In the wheel drive of a small cleaning robot, this piece takes the motor's speed down by 4.6 and passes it on to a further stage.
- Input: a 10-tooth pinion, module 0.5, profile shift +0.4, at 14.0 mm centres.
- Output: a 48-tooth wheel, module 0.5, shift -0.4, at 15.0 mm centres.
- It turns on a fixed 2 mm steel pin between two thrust bosses, 4.6 mm across and 7.2 mm apart. From the motor-side boss, the input pinion covers 0 to 3.6 mm and the output wheel 3.7 to 6.7 mm. The gearcase's wall lies 0.2 mm behind that boss's face.
- Speed 1,040 rpm. Torque at this piece is 0.008 N m in normal running and 0.03 N m with the robot's wheel stalled.
- Greased and closed in, at room temperature; it should be quiet.
- 120,000 a year, two per robot.

Acetal runs quietly on steel with a little grease, and moulding makes both sets of teeth in one shot, always in line.

A ratio of 4.6 from 10 teeth gives a 46-tooth wheel, 3 mm wide. The 15 mm centres leave 12 teeth for the pinion, which is 3.8 mm long. Its shift of +0.4 avoids undercut, which at 12 teeth needs about 0.3. The wheel has -0.4, so the centres stay standard.

At stall the pinion's teeth carry 0.03 / 0.003 = 10 N. Over 3 mm of face, with a form factor of about 0.33, that is 20 MPa, which acetal bears.

The length is 6.8 mm, which leaves 0.4 mm of end play. The bore is 2.1 mm. A recess thins the web to 1.7 mm, close to the rim's 1.6 mm, so the wheel shrinks evenly and stays round. The gate is on the recess's floor, 1.3 mm below the wheel's face, where its vestige touches nothing. On the flat face it could rub on the gearcase's wall, which is only 0.2 mm away when the gear rests on the motor-side boss.

The model, in build123d:

```python
"""First gear."""

import math
from build123d import *

DRAFT = 0.6
WHEEL_STAGES = [(0.5, 10, 46), (0.5, 12, 48), (0.7, 12, 42)]  # module, pinion, wheel, from the motor on
GEAR_SHIFT, BACKLASH = 0.4, 0.14
PIN_D = 2
PLANES = [(2.4, 5.4), (5.9, 8.9), (9.4, 13.9)]


def sin(a):
    return math.sin(math.radians(a))


def cos(a):
    return math.cos(math.radians(a))


def swung(point, angle, about=(0, 0)):
    x, y = point[0] - about[0], point[1] - about[1]
    return about[0] + x * cos(angle) - y * sin(angle), about[1] + x * sin(angle) + y * cos(angle)


def disc(d, places=((0, 0),)):
    with BuildSketch() as s:
        with Locations(*places):
            Circle(d / 2)
    return s.sketch


def prism(sketch, z0, z1, angle=DRAFT, on=Plane.XY):
    """The sketch at z0, extruded to z1 and narrowing by the draft angle."""
    way = 1 if z1 > z0 else -1
    solids = []
    for face in sketch.faces():
        with BuildPart() as p:
            extrude(on.offset(z0) * face, abs(z1 - z0), dir=on.z_dir * way)
            if angle:
                sides = [f for f in p.faces() if abs(f.normal_at().dot(on.z_dir)) < 0.5]
                draft(sides, Plane(on.offset(z0).origin, z_dir=on.z_dir * way), angle)
        solids += p.solids()
    return solids


def pad(sketch, z0, z1, angle=DRAFT, on=Plane.XY):
    add(prism(sketch, z0, z1, angle, on))


def pocket(sketch, z0, z1, angle=DRAFT, on=Plane.XY):
    add(prism(sketch, z0, z1, angle, on), mode=Mode.SUBTRACT)


def bore(d, z0, z1, places=((0, 0),), on=Plane.XY):
    pocket(disc(d, places), z0, z1, 0, on)


def gear_outline(module, teeth, shift, tooth_at=0):
    """Involute teeth of 20 degrees, one of them pointing along tooth_at."""
    pitch_r = module * teeth / 2
    base, tip, root = pitch_r * cos(20), pitch_r + module * (0.95 + shift), pitch_r - module * (1.25 - shift)
    thick = module * (math.pi / 2 + 2 * shift * math.tan(math.radians(20)) - (BACKLASH if shift > 0 else 2 * BACKLASH) / 2)
    involute = lambda r: math.tan(a := math.acos(min(base / r, 1))) - a
    half = lambda r: math.degrees(thick / 2 / pitch_r + involute(pitch_r) - involute(r))
    start = max(base, root)
    with BuildSketch() as s:
        edges = []
        for k in range(teeth):
            at = lambda r, angle: (*swung((r, 0), tooth_at + 360 * k / teeth + angle), 0)
            for side in (-1, 1):
                edges.append(Edge.make_three_point_arc(*(at(r, side * half(r)) for r in (start, 0.55 * start + 0.45 * tip, tip))))
                if start > root:
                    edges.append(Edge.make_line(at(root, side * half(start)), at(start, side * half(start))))
            edges.append(Edge.make_three_point_arc(at(tip, -half(tip)), at(tip, 0), at(tip, half(tip))))
            edges.append(Edge.make_three_point_arc(at(root, half(start)), at(root, 180 / teeth), at(root, 360 / teeth - half(start))))
        add(Face(Wire(edges)))
    return s.sketch


def pinion_outline(stage, tooth_at=0):
    return gear_outline(stage[0], stage[1], GEAR_SHIFT, tooth_at)


def wheel_outline(stage, gap_at=0):
    return gear_outline(stage[0], stage[2], -GEAR_SHIFT, gap_at + 180 / stage[2])


def gear_wheel(stage, face, hub_d, gap_at=0):
    """A toothed rim on a web, z = 0 to face; the hollow looks along +z."""
    pad(wheel_outline(stage, gap_at), 0, face, 0)
    pocket(disc(stage[0] * (stage[2] - 3.3) - 3.2) - disc(hub_d), face, face / 2 + 0.2, 0)


def compound_gear(driven, driving, face, length, gap_at, tooth_at):
    """A wheel, z = 0 to face, with a pinion on to length."""
    with BuildPart() as p:
        gear_wheel(driven, face, driving[0] * (driving[1] + 3), gap_at)
        pad(pinion_outline(driving, tooth_at), face, length, 0)
        bore(PIN_D + 0.1, 0, length)
    return p.part


result = compound_gear(*WHEEL_STAGES[:2], PLANES[0][1] - PLANES[0][0], PLANES[2][0] - 0.2 - PLANES[0][0], 0, 180)
```
